An insulating body is needed for two screw terminals on a circuit board, at up to 400 V between neighbours. The datum is the board's top face, midway between the poles. Wires enter from −Y, and the poles are at X ±2.5.

- Each pole's brass block is 3.6 wide and 4.5 long, from 0.78 to 7.4 up, with a 1 mm solder pin below its centre.
- A 1.6 mm wide spring loop hangs on the block, reaching Y 4.3 behind and Y −3.1 in front. Its 0.08 mm leaf lies under the block. Both enter together from the front.
- Screw heads are 3.7 across, with their tops at 11.9 when open. They need 0.1 more travel, then a stop: they may not fall out.
- A driver applies 0.4 N m and 50 N.
- A test probe must reach the loop from above.
- Three bodies link into a row at 5 mm pole pitch.
- Room: Y −6.7 to 5.5, height 14.
- Self-extinguishing; 60,000 a year.

PA6 V0 is tough enough for driver torque and can be reshaped hot, which the captive screw needs. The body is 10 × 9 × 12.5 mm.

Each mouth is 4.1 mm wide and funnels to a 3.52 seat, which grips the block by 0.08 and takes the torque on its long sides. The 0.7 floor has a 1.3 slot, open to the front, for the pin. Behind the seat, a 2 mm pocket runs to Y 4.4 for the loop. Between the seats 1.5 mm of plastic is left.

The wells are 3.9 mm wide at the top. A lip of 3.4 mm starts at 12.0 and holds the head in. No core could strip it, so a collar is moulded and swaged over once the screw is in. A D-shaped hole behind each well admits the probe.

A dovetail 0.5 mm proud fits its neighbour's groove with 0.1 play. The sides draft 0.5° below the parting at 9.6, one slide forms the mouths, and a 1.6 hole cores out the thick back.

The part in build123d (millimetres):

```python
"""Terminal housing. With a collar it is the housing as moulded, before the collars are swaged into lips."""

from build123d import *

PITCH = 5
BLOCK_L, BLOCK_H, BLOCK_FRONT, BLOCK_BACK = 2 * PITCH, 12.5, 4, 5
LEDGE_Z, LEDGE_FRONT, CROWN_FRONT = 8.3, 3.4, 2.65
DRAFT, CROWN_DRAFT = 0.5, 1.5  # under and over the parting
MOUTH_W, MOUTH_FLOOR, MOUTH_ROOF = 4.1, 0.7, 7.6
FUNNEL_L = 1  # leads the clamp from the mouth into its seat
WELL_D = 3.9
LIP_D, LIP_H, LIP_LAND = 3.4, 0.5, 0.2  # swaged over the fitted screw, as the core can't strip it
PROBE_D, PROBE_Y, PROBE_FLAT = 2, 3.2, 0.6
DOVETAIL_Y, DOVETAIL_H, DOVETAIL_OUT, DOVETAIL_ROOT, DOVETAIL_TIP = 3.4, 9.6, 0.5, 0.8, 1.5
DOVETAIL_PLAY, GROOVE_H = 0.1, 9.8
CLAMP_W = 3.6
CLAMP_L = 4.5
CLAMP_GRIP = 0.08
CLAMP_DRILL = 1.3
POCKET_W, POCKET_BACK, CORING_D = 2, 4.4, 1.6


def dovetail():
    with BuildSketch() as section:
        Polygon((-DOVETAIL_PLAY, -DOVETAIL_ROOT / 2), (DOVETAIL_OUT, -DOVETAIL_TIP / 2),
                (DOVETAIL_OUT, DOVETAIL_TIP / 2), (-DOVETAIL_PLAY, DOVETAIL_ROOT / 2), align=None)
    return section.sketch


def pole_room():
    """Plan of a pole: the wire mouth, a funnel, the clamp's seat and a pocket for the guard's loop."""
    seat = (CLAMP_W - CLAMP_GRIP) / 2
    with BuildSketch() as plan:
        Polygon((0, -BLOCK_FRONT), (MOUTH_W / 2, -BLOCK_FRONT), (MOUTH_W / 2, -CLAMP_L / 2 - FUNNEL_L), (seat, -CLAMP_L / 2),
                (seat, CLAMP_L / 2), (POCKET_W / 2, CLAMP_L / 2), (POCKET_W / 2, POCKET_BACK), (0, POCKET_BACK), align=None)
        mirror(about=Plane.YZ)
    return plan.sketch


def well_lip():
    with BuildPart() as lip:
        with BuildSketch(Plane.XZ), Locations((0, BLOCK_H - LIP_H)):
            Polygon((LIP_D / 2, 0), (WELL_D / 2, 0), (WELL_D / 2, LIP_H), (LIP_D / 2, LIP_LAND), align=None)
        revolve()
    return lip.part


collar = None

tongue, room, lip = dovetail(), pole_room(), collar or well_lip()
with BuildPart() as housing:
    with BuildSketch(Plane.XY.offset(DOVETAIL_H)) as parting, Locations((0, BLOCK_BACK)):
        Rectangle(BLOCK_L, 2 * BLOCK_BACK, align=(Align.CENTER, Align.MAX))
    extrude(parting.sketch, BLOCK_H - DOVETAIL_H, taper=CROWN_DRAFT)
    extrude(parting.sketch, -DOVETAIL_H, taper=DRAFT)
    with BuildSketch(Plane.YZ) as profile:
        Polygon((-BLOCK_FRONT, 0), (BLOCK_L, 0), (BLOCK_L, BLOCK_H), (-CROWN_FRONT, BLOCK_H),
                (-LEDGE_FRONT, LEDGE_Z), (-BLOCK_FRONT, LEDGE_Z), align=None)
    extrude(profile.sketch, BLOCK_L, both=True, mode=Mode.INTERSECT)
    # Tongue and groove link the blocks into a row
    extrude(Pos(BLOCK_L / 2, DOVETAIL_Y) * tongue, DOVETAIL_H)
    with BuildSketch() as groove:
        add(Pos(-BLOCK_L / 2, DOVETAIL_Y) * tongue)
        offset(amount=DOVETAIL_PLAY)
    extrude(groove.sketch, GROOVE_H, mode=Mode.SUBTRACT)
    with BuildSketch(Plane.XY.offset(MOUTH_FLOOR)) as rooms, GridLocations(PITCH, 0, 2, 1):
        add(room)
    extrude(rooms.sketch, MOUTH_ROOF - MOUTH_FLOOR, mode=Mode.SUBTRACT)
    with Locations((0, CLAMP_DRILL / 2)), GridLocations(PITCH, 0, 2, 1):  # the pin's way in
        Box(CLAMP_DRILL, BLOCK_L, MOUTH_FLOOR, align=(Align.CENTER, Align.MAX, Align.MIN), mode=Mode.SUBTRACT)
    with BuildSketch(Plane.XY.offset(BLOCK_H)) as wells, GridLocations(PITCH, 0, 2, 1):
        with Locations((0, PROBE_Y)):  # a test probe reaches the guard here
            Circle(PROBE_D / 2)
        Rectangle(PROBE_D, 2 * (PROBE_Y - PROBE_FLAT), mode=Mode.SUBTRACT)
        Circle(WELL_D / 2)
    extrude(wells.sketch, MOUTH_ROOF - BLOCK_H, taper=DRAFT, mode=Mode.SUBTRACT)
    with GridLocations(PITCH, 0, 2, 1):
        add(lip)
    with BuildSketch() as coring, Locations((0, DOVETAIL_Y)):
        Circle(CORING_D / 2)  # cores out the back between the poles
    extrude(coring.sketch, DOVETAIL_H, taper=DRAFT, mode=Mode.SUBTRACT)

result = housing.part
```
